The back of each motor on our rover has live 12 V terminals that need covering, 40 times a year.

Measure from the motor's axis and the flat rear face of its housing. The housing has a 37.5 mm bore there, is 41 mm wide, rounded below and square above, and has an M3 thread 24 mm above the axis. The motor's can is 34.5 mm across and ends 0.7 mm inside the face. Its rear bearing stands out 2.5 mm from the can. Two terminals, 11 mm either side of the axis, reach 5.3 mm behind the face and carry a small capacitor.

A beam passes over the top, its underside 29.5 mm above the axis. Two wires of 1.5 mm leave sideways, to the left on some motors and to the right on others. A pull on them must not reach the terminals.

Volunteers' clothes brush past it; loads are only knocks.

Only knocks load this cover, and it has to insulate. Sintered PA12, dyed black, does that without a mould.

The cap stands 8.5 mm behind the housing with a 1.5 mm floor, which leaves 1.7 mm behind the terminals. Its outline follows the housing but stops 29 mm above the axis, 0.5 mm under the beam.

A spigot 37 mm across and 3 mm long enters the housing's bore and centres the cap. Its 35 mm bore slips over the motor's can. One M3 screw, sunk in a 6.5 mm counterbore with 3 mm of plastic under its head, then holds it.

A 4.5 mm hole runs out through both sides, so one part serves left and right exits. A small cable tie round the wires inside is too big for the hole and takes the pull, provided that it sits against the cap's wall and both wires are left slack between it and the terminals.

A 16 mm window in the floor shows the rear bearing; the terminals, 11 mm out, stay behind plastic. The outer edges are rounded by 1 mm so that cloth slides off.

The part in build123d (millimetres):

```python
"""Motor cap. The origin is on the wheel's axle, level with the motor's front face; y is up.
The motor's axis is at y = 19, the housing's rear face at z = -58, and the cap stands behind it toward -z."""

from build123d import *

WHEEL_DROP = 66
CLEARANCE = {3: 3.4, 4: 4.5}
TUBE_H = 35
MOTOR_OFFSET = 7
MODULE = 0.8
PINION_TEETH = 19
GEAR_TEETH = 46
PINION_Y = MODULE * (PINION_TEETH + GEAR_TEETH) / 2
MOTOR_Y = PINION_Y - MOTOR_OFFSET
CASE_R = 20.5
HOUSING_BACK = -58
HOUSING_BORE = 37.5
HEAD_TOP = WHEEL_DROP - TUBE_H / 2
CAP_H, CAP_FLOOR, CAP_BORE, CAP_SPIGOT, CAP_WINDOW = 8.5, 1.5, 35, 3, 16
CAP_SCREW_Y, CAP_SCREW_GRIP, COUNTERBORE_D, CAP_LEAD_D = 43, 3, 6.5, 4.5
LEAD_Y = MOTOR_Y - 1.5
LEAD_Z = -61.5
DOWN = (Align.CENTER, Align.CENTER, Align.MAX)


def blind_hole(d, depth):
    Cylinder(d / 2, depth, align=DOWN, mode=Mode.SUBTRACT)


def head_outline(top):
    """Round below the motor, square above it."""
    with BuildSketch() as outline:
        with BuildLine():
            CenterArc((0, MOTOR_Y), CASE_R, 180, 180)
            Polyline((CASE_R, MOTOR_Y), (CASE_R, top), (-CASE_R, top), (-CASE_R, MOTOR_Y))
        make_face()
    return outline.sketch


back = HOUSING_BACK - CAP_H
with BuildPart() as cap:
    extrude(Pos(Z=back) * head_outline(HEAD_TOP - 0.5), amount=CAP_H, dir=(0, 0, 1))
    fillet(cap.edges().filter_by(Axis.Z).group_by(Axis.Y)[-1], 3)
    fillet(cap.faces().sort_by(Axis.Z)[0].edges(), 1)
    with Locations((0, MOTOR_Y, HOUSING_BACK + CAP_SPIGOT)):
        Cylinder(HOUSING_BORE / 2 - 0.25, CAP_SPIGOT, align=DOWN)
        blind_hole(CAP_BORE, CAP_SPIGOT + CAP_H - CAP_FLOOR)
        Hole(CAP_WINDOW / 2)
    with Locations(Location((0, LEAD_Y, LEAD_Z), (0, 90, 0))):  # the lead leaves by either side
        Hole(CAP_LEAD_D / 2)
    with Locations((0, CAP_SCREW_Y, HOUSING_BACK - CAP_SCREW_GRIP)):
        Hole(CLEARANCE[3] / 2)
        blind_hole(COUNTERBORE_D, CAP_H)

result = cap.part
```
